A milled arm that holds a wafer fork has a vacuum channel, 3.4 mm wide and open below, which needs a tight closure at -70 kPa. In mm from the fork's middle line and the arm's cross axis, it runs from (148, 0) by (15, 0) and (0, -15) to (0, -118), along the floor of a recess 10.4 mm wide with round ends. At its last point air passes down to the fork, whose O-ring, 7 mm across, seals against the closure's lower face. The fork's seat lies 1.3 mm below the recess floor and must stay clear, as the fork is levelled there; 200 a year.

The closure needs a wide joint beside the channel, and a flat face for the O-ring. A strip 10 mm wide follows the channel's line with 0.2 mm of play on each side. It leaves 3.3 mm of bonding surface along both edges of the channel, and covers the 7 mm ring with room to spare.

I bond it with epoxy in a 0.1 mm glue line. Screws along this path would need seals of their own. At 1 mm thick, strip and glue take 1.1 of the 1.3 mm, so the strip stays 0.2 mm above the fork's seat and can't disturb the levelling.

One hole of 2.6 mm at the end passes the air, inside the O-ring. The part is flat 5052 sheet, so one laser cut gives outline and hole.

The part in CadQuery (millimetres):

```python
"""Bar strip."""

import math

import cadquery as cq

POST_SPAN = (155, 174)
TONGUE_L = 133
STRIP_W = 10
BAR_STRIP_T = 1
PORT_Y = 15
PORT_AT = (0, PORT_Y - TONGUE_L)
BAR_WAY = [(POST_SPAN[0] - 7, 0), (15, 0), (0, -15), PORT_AT]


def track(points, width, thickness):
    """A slot with round ends along a line of points."""
    body = cq.Workplane("XY")
    for a, b in zip(points, points[1:]):
        dx, dy = b[0] - a[0], b[1] - a[1]
        slot = (
            cq.Workplane("XY")
            .center((a[0] + b[0]) / 2, (a[1] + b[1]) / 2)
            .slot2D(math.hypot(dx, dy) + width, width, math.degrees(math.atan2(dy, dx)))
            .extrude(thickness)
        )
        body = body.union(slot)
    return body


way = BAR_WAY
width = STRIP_W
thickness = BAR_STRIP_T
holes = [(PORT_AT, 2.6)]

piece = track(way, width, thickness)
for at, d in holes:
    piece = piece.cut(cq.Workplane("XY").pushPoints([at]).circle(d / 2).extrude(thickness))

result = piece
```
